- This is the body of a toy gun that a child turns by hand on the roof of a block-built car.
- Datum: the centre of the rear face; z points to the muzzle and y up.
- Pivot: an upright friction pin at z = 8, entering from below and reaching through two 8 mm modules, y = −8 to +8. Its shank is 4.7 mm, its ribs 4.98 mm, its end lip 5.5 mm, and it has a small ridge half way. Its collar, 5.5 mm across and 1.5 mm thick, is centred on y = −8 and carries the gun.
- The gun must turn endlessly and stay where it is left.
- Front: a 2 × 2 plate with sockets for 4.8 mm studs at 8 mm pitch, its underside at z = 12.8.
- Sides: a 3.2 mm bar may be pushed in crosswise at z = 3.2.
- The roof's beams under the gun have their upper face at y = −8.3.
- Load: 50 N pressed down on top.
- Needed: 60,000 a year.

The pivot decides the inside. To hold any setting the bore must grip evenly, so both halves of the pivot hole are 4.9 mm without draft, each formed by its own slide. They sit in a central block about 7.2 mm wide, which leaves about 1.2 mm beside the bore. A 2 mm slot across the block at mid-height gives the pin's ridge room to spring out.

Outside it is a 15.8 mm square, 12.8 mm long, so it clears the roof by 0.4 mm as drawn, and by 0.25 mm once it has sunk through its 0.15 mm of play onto the collar. Four studs on the front take the plate. The rest is hollowed from the rear to walls of about 1.5 mm; the two side walls alone give over 30 mm², so 50 N from above is under 2 MPa in them. From there it crosses the bottom wall to the central block: 25 N a side, 3.5 mm out, on a strip 8.5 mm long and 1.6 mm thick is at most 24 MPa. It ends on the pin's collar, whose ring outside the 4.9 mm bore has 4.9 mm², at about 10 MPa. ABS yields near 40 MPa, so it holds.

ABS suits the studs and the moulding. The mould parts at z = 3.2, through the axis of the round side bosses, and two more slides form their 3.2 mm holes.

The model, in CadQuery:

```python
"""Breech. Turns on a long pin, whose hole runs along y."""

import cadquery as cq

PITCH = 8.0
PLAY = 0.2  # between neighbouring blocks
GRIP = 0.08  # interference of studs between a block's walls, of friction pins' ribs and of clips, which all give
DRAFT = 0.6
HOLE = 4.9
COUNTERBORE = 6.2
HOLE_LAND = 6.2  # length of a pin hole between its counterbores
BEAM_WIDTH = 7.4
BEAM_THICK = PITCH - PLAY
LEAD_IN = 0.4
BAR = 3.2
STUD = 4.8
STUD_HEIGHT = 1.7
STUD_LEAD = 0.3
PLATE = 3.2
SKIN = 1.1  # top of a plate or tile
SIDE_WALL = (BEAM_THICK - STUD + GRIP) / 2
LIP_WINDOW = (1.8, 5.6)  # lets a pin's lip spring out inside a long bore
BREECH = (15.8, 12.8)  # across and long


def edge_hole(counterbore=COUNTERBORE):
    """A pin hole that one slide forms: counterbored at +y, open into a hollow at -y."""
    land, bore, seat = HOLE_LAND / 2, HOLE / 2, counterbore / 2
    return (
        cq.Workplane("XY", origin=(0, PITCH / 2, PITCH))
        .polyline([(0, -land - 0.3), (bore, -land - 0.3), (bore, land), (seat, land), (seat, PITCH / 2), (0, PITCH / 2)])
        .close()
        .revolve(360, (0, 0, 0), (0, 1, 0))
    )


across, long = BREECH
inside = across - 2 * SIDE_WALL

# block, drafted both ways from the height of its trunnions
upper = cq.Workplane("XY", origin=(0, 0, PLATE)).rect(across, across).extrude(long - PLATE, taper=DRAFT)
lower = cq.Workplane("YX", origin=(0, 0, PLATE)).rect(across, across).extrude(PLATE, taper=DRAFT)
axle = cq.Workplane("YZ", origin=(0, 0, PLATE))
trunnions = axle.circle(COUNTERBORE / 2).extrude(across / 2 + LEAD_IN, both=True)
bar = axle.circle(BAR / 2).extrude(across, both=True)
breech = upper.union(lower).union(trunnions).cut(bar)

# hollow, with deep pockets beside the pin hole
mouth = cq.Workplane("XY").rect(inside, inside).extrude(PITCH - BEAM_WIDTH / 2, taper=DRAFT)
pocket_x = ((inside + BEAM_WIDTH) / 2 - PLAY) / 2
pocket_sketch = (
    cq.Sketch()
    .push([(-pocket_x, 0), (pocket_x, 0)])
    .rect((inside - BEAM_WIDTH) / 2, inside - PLAY)
    .reset()
    .rect(inside - PITCH / 2, LIP_WINDOW[0] + PLAY)
    .clean()
)
pockets = cq.Workplane("XY").placeSketch(pocket_sketch).extrude(long - SKIN - PLAY, taper=DRAFT)
breech = breech.cut(mouth).cut(pockets)

# pin hole
hole = edge_hole()
breech = breech.cut(hole).cut(hole.mirror("XZ"))

studs = (
    cq.Workplane("XY", origin=(0, 0, long))
    .rarray(PITCH, PITCH, 2, 2)
    .circle(STUD / 2)
    .extrude(STUD_HEIGHT)
    .faces(">Z")
    .chamfer(STUD_LEAD)
)

result = breech.union(studs)
```
